At the end of a robot's forearm, a housing tilts 120° either way in a fork and carries the last axis with its motor. Its tilt axis is y and its hand axis x, crossing at zero. The fork's cheeks stand at y = ±83, and at full tilt its throat comes within 84 mm of the hand axis. A 160 mm flange with eight M8 screws on a 143 mm circle sits at x = 102. The motor behind it is 88 mm square, reaches back to x = -48, and has a cable outlet at x = 0, y = 50. A hollow trunnion at y = 76 has an 89 mm pilot and six M8 screws on 72 mm; a gear at y = -76 has the same pilot and eight M10 on 70 mm, and brings 1,300 N m. The yearly number is 400.

The motor fills the middle, so the housing is a thick-walled cup around it, open toward the hand. Ductile iron cast over a core gives that shape with solid sides for the threads.

The chamber is 116 mm wide along the tilt axis and 100 mm high. The extra width leaves room for the cable outlet, which faces a 48 mm hole into the trunnion. Outside, the body is 160 mm wide, 3 mm clear of each cheek. It is at most 159 mm across at the flange, inside the 84 mm that the throat leaves.

Trunnion and gear sit in 89 mm pilots, 3 mm deep and bored in one clamping, since both bearings depend on them. Between pilot and chamber stand 18 mm of iron, so the M10 threads are 1.8 diameters long. The gear's torque is carried by friction: 1,300 / 0.035 = 37 kN at the screw circle. At a friction of 0.15 that takes about 250 kN of clamping, or 31 kN from each of the eight screws. Class 12.9 screws, tightened to about 50 kN, hold it; class 8.8, at about 30 kN, would not.

The model, in CadQuery:

```python
"""Tilt housing."""

import math
import cadquery as cq

DRAFT = 1.5
LEAD_IN = 0.8
PITCH = 1.25
MARK = 4
MARK_DEPTH = 2
HAND_FLANGE = 160
TILT = [(98, 70), (-72, 62), (-72, -62), (98, -70)]
TILT_HALF, TILT_SEAT, TILT_PILOT, TILT_FACE = 80, 76, 89.07, 102
TILT_RECESS, TILT_RECESS_DEPTH = 100, 1
TRUNNION_BORE = 48

# A cast body from its side view, with draft both ways from the parting
side_view = (
    cq.Sketch()
    .polygon(TILT + TILT[:1])
    .vertices(">X").fillet(12)
    .reset()
    .vertices("<X").fillet(45)
    .reset()
)
body = (
    cq.Workplane("XZ")
    .placeSketch(side_view)
    .extrude(TILT_HALF, taper=DRAFT)
    .faces("<Y").edges().fillet(8)
    .mirror("XZ", union=True)
)

# Round flange for the hand reducer, along the tube
r = HAND_FLANGE / 2 - 0.5
flange_section = (
    cq.Sketch()
    .polygon([(50, 0), (50, 60), (80, r), (TILT_FACE, r), (TILT_FACE, 0), (50, 0)])
    .vertices(cq.selectors.NearestToPointSelector((80, r, 0))).fillet(10)
    .reset()
)
flange = cq.Workplane("XZ").placeSketch(flange_section).revolve(360, (0, 0, 0), (1, 0, 0))

# Room inside, open toward the reducer
room = (
    cq.Workplane("XY")
    .box(TILT_FACE + 70 + 56, 116, 100, centered=(False, True, True))
    .translate((-56, 0, 0))
    .edges("|X").fillet(28)
    .faces("<X").edges().fillet(16)
)

# A recess and a bored seat with a lead-in on each side
recess_y = TILT_HALF - TILT_RECESS_DEPTH
pilot = TILT_PILOT / 2
recess = (
    cq.Workplane("XY")
    .polyline([
        (0, TILT_SEAT),
        (pilot, TILT_SEAT),
        (pilot, recess_y - LEAD_IN),
        (pilot + LEAD_IN, recess_y),
        (TILT_RECESS / 2, recess_y),
        (TILT_RECESS / 2, recess_y + 20),
        (0, recess_y + 20),
    ])
    .close()
    .revolve(360, (0, 0, 0), (0, 1, 0))
)

# Trunnion bore and its screws on the far side, gear screws on the near side
far_side = cq.Workplane("XZ", origin=(0, TILT_SEAT, 0))
near_side = cq.Workplane("XZ", origin=(0, -TILT_SEAT, 0))
trunnion_bore = far_side.circle(TRUNNION_BORE / 2).extrude(20)
trunnion_screws = far_side.polarArray(72 / 2, 0, 360, 6).circle(8 / 2).extrude(26)
gear_screws = near_side.polarArray(70 / 2, 0, 360, 8).circle(10 / 2).extrude(-28)

# Blind tapped holes for the hand reducer, drilled three pitches deeper
depth = 55 - 44 + max(2, math.ceil(1.5 * PITCH))
core = (8 - PITCH) / 2
floor = depth + 3 * PITCH
tapped = (
    cq.Workplane("XZ")
    .polyline([
        (0, 0),
        (8 / 2, 0),
        (8 / 2, -depth),
        (core, -depth),
        (core, -floor),
        (0, -floor - core * math.tan(math.radians(20))),
    ])
    .close()
    .revolve(360, (0, 0, 0), (0, 1, 0))
    .val()
)
hand_screws = (
    cq.Workplane("YZ", origin=(TILT_FACE, 0, 0))
    .polarArray(143 / 2, 22.5, 360, 8)
    .eachpoint(lambda loc: tapped.moved(loc), useLocalCoordinates=True)
)

# A zero mark on the top
mark = (
    cq.Workplane("XZ", origin=(0, 68, 64))
    .polyline([
        (0, 2),
        (MARK / 2, 2),
        (MARK / 2, -MARK_DEPTH),
        (0, -MARK_DEPTH - MARK / 2 * math.tan(math.radians(31))),
    ])
    .close()
    .revolve(360, (0, 0, 0), (0, 1, 0))
)

result = (
    body.union(flange)
    .cut(room)
    .cut(recess)
    .cut(recess.mirror("XZ"))
    .cut(trunnion_bore)
    .cut(trunnion_screws)
    .cut(gear_screws)
    .cut(hand_screws)
    .cut(mark)
)
```
